We need the rear of two pins that locate a tape feeder on its machine bank. Take the feeder's seat as datum. Above it, the pin is pressed into a reamed 6 mm bore, 8.5 mm deep, in an aluminium frame. Below it, the pin enters a 6 H7 hole in the bank.

The front pin, 88 mm ahead, has a 5.98 mm nose in an identical hole and does the close locating. The pitch of the pins may differ from that of the holes by 0.03 mm, and the feeder must still drop in by hand.

Clamping can push the feeder along the bank's slot with 71 N; assume that this pin takes it all. Operators lift feeders on and off during production, indoors and in dry air. 3,000 a year.

The front pin already locates the feeder, so this one must hold direction without fighting it over the pitch. I make its nose 5.95 mm. The two pins then have at least 0.05 and 0.02 mm of play, which together allow (0.05 + 0.02)/2 = 0.035 mm of pitch error. A second 5.98 nose would allow only 0.02 and could jam.

Strength is no issue: 71 N over a 5.95 mm section is 71/27.8 = 2.6 MPa in shear. Wear from repeated fitting is, so the pin is turned from C45, hardened, and ground on seat and nose, then blackened.

The pressed end is 6.025 mm in diameter and 7.5 long, with a 0.4 mm lead-in so that it starts straight in the aluminium. The nose stands 11.5 mm below the seat, and its last millimetre tapers to 4.8 to find the hole.

The model, in FreeCAD:

```python
"""Rear locating pin. The feeder's seat is at z = 0 and z runs down into the bank, so the pressed end lies at negative z."""

import FreeCAD as App
import Part
from FreeCAD import Vector

TIGHT, GROUND_TIGHT = 0.04, 0.025  # onto a pressed shaft
RUN = 0.05  # off a running one
BANK_PIN_D = 6
BANK_PIN_DEPTH = 8
REAR_NOSE_D = BANK_PIN_D - RUN


def spindle(z, *steps):
    """A round piece from z upward; each step is (diameter, length), or (diameter, length, diameter at its end) for a cone."""
    pieces = []
    for d, length, *end in steps:
        base = Vector(0, 0, z)
        if end:
            pieces.append(Part.makeCone(d / 2, end[0] / 2, length, base))
        else:
            pieces.append(Part.makeCylinder(d / 2, length, base))
        z += length
    return pieces[0].multiFuse(pieces[1:]).removeSplitter()


def spigot(d, length, tight=TIGHT):
    return (d - 0.3, 0.4, d + tight), (d + tight, length - 0.4)


result = spindle(-BANK_PIN_DEPTH, *spigot(BANK_PIN_D, BANK_PIN_DEPTH - 0.5, GROUND_TIGHT), (REAR_NOSE_D, 11), (REAR_NOSE_D, 1, 4.8))
Part.show(result)
```
